Please design the cross shaft that raises and lowers one wing of a folding cultivator. There are two wings, so 300 a year.

The shaft turns through 28.5 degrees in two greased saddles, each 40 mm wide with a 116 mm bore, the size used throughout the machine. From the middle of the inner saddle, the wheel arm is at 1,110 mm, the lever of the lift cylinder at 1,505 mm and the outer saddle at 1,600 mm. Arm and lever are plates that slip over the shaft and are fixed for good. Between the saddles, a collar 2 mm from each is fixed in the same way and keeps the shaft from sliding endways.

The wheels push up with 14 kN, 661 mm behind the shaft's axis when the wing is raised and 753 mm behind it when lowered. Rough ground doubles the force. The cylinder holds the lever against it. Keep the weight down, because the wing has to be lifted when it folds.

The shaft is twisted between arm and lever and bent between the saddles, so a pipe carries the load for the least weight. The 116 mm bores suit standard 114.3 mm pipe with 1.7 mm of play, so its outside can serve as the journals without turning.

The wall follows from rough ground. With the wing lowered, 28 kN at 753 mm gives 21 kN·m of twist, and the bending moment at the arm is 28 x 1.11 x 0.49 / 1.6 = 9.5 kN·m. With an 8 mm wall these are 159 MPa in shear and 143 MPa in bending, about 310 MPa combined, within S355. A 6.3 mm wall would reach about 375 MPa and yield.

I saw the pipe to 1,700 mm, which puts 50 mm beyond the middle of each saddle. It has no holes or steps. Arm, lever and collars are welded round it, then it is painted with the journals masked.

The model, in OpenSCAD:

```openscad
// Wing rocker, along z from its inner end: the middle of the inner saddle is at z = 50.

$fn = 96;

RANK = [100, 100, 5];
HALF = RANK[0] / 2;
WING_IN = 2400;
WING_OUT = 4000;
ROCKER_PIPE = 114.3;
ROCKER_WALL = [18, 8];

outer = ROCKER_PIPE;
inner = ROCKER_PIPE - 2 * ROCKER_WALL[1];
length = WING_OUT - WING_IN + 2 * HALF;

linear_extrude(height = length)
    difference() {
        circle(d = outer);
        circle(d = inner);
    }
```
